A ground steel rod, 7.95 mm in diameter, slides 20 mm up and down in a gripper's stem, and this part guides it at the top. Heights are from the upper end face of the stem's sleeve. The sleeve has a 10 mm H7 seat below that face. A screwed collar with an M13 x 0.75 inside thread, 12.2 mm clear, comes down over the part; its 3.5 mm thick lip has a 10.6 mm hole and must hold the part down. From below, the rod's 9.4 mm flange comes to rest against the part at 4 mm under the face, pushed by an 8 N spring. The rod presses sideways with up to 70 N. It runs in PTFE grease, among plastic dust, about 1.6 million times a year. Make 1,500 a year.

Acetal slides well on ground steel and is quickly turned from bar, with no mould to pay for at this number. Seat and bore are cut in one chucking so that they share an axis.

The 8 mm bore leaves 0.05 mm of play and is 8.7 mm long, so 70 N spreads to 70 / (8 × 8.7) = 1 MPa. The seat is 9.97 mm across and 4 mm long, which puts its lower face where the rod's flange has to stop. A 12 mm flange, 1.5 mm thick, passes through the collar's thread and is trapped under its lip.

Above the flange a 10.4 mm boss fills the collar's hole. It adds guiding length and leaves only 0.1 mm around itself for dust. It ends 0.3 mm below the collar's top, so it doesn't take knocks.

The part in CadQuery (millimetres):

```python
"""Guide bush."""

import cadquery as cq

SLEEVE_BORE = 10
BUSH_D, BUSH_SEAT, BUSH_BORE = SLEEVE_BORE - 0.03, 4, 8
BUSH_FLANGE_D, BUSH_FLANGE_T = 12, 1.5
BUSH_BOSS_D, BUSH_BOSS_H = 10.4, 3.2
EDGE = 0.3

seat = cq.Workplane("XY").circle(BUSH_D / 2).extrude(-BUSH_SEAT).faces("<Z").edges().chamfer(EDGE)
flange = cq.Workplane("XY").circle(BUSH_FLANGE_D / 2).extrude(BUSH_FLANGE_T)
boss = (
    cq.Workplane("XY")
    .circle(BUSH_BOSS_D / 2)
    .extrude(BUSH_FLANGE_T + BUSH_BOSS_H)
    .faces(">Z")
    .edges()
    .chamfer(EDGE)
)

bush = (
    seat.union(flange)
    .union(boss)
    .faces("<Z")
    .workplane(origin=(0, 0, -BUSH_SEAT))
    .cskHole(BUSH_BORE, BUSH_BORE + EDGE, 90)
)

result = bush
```
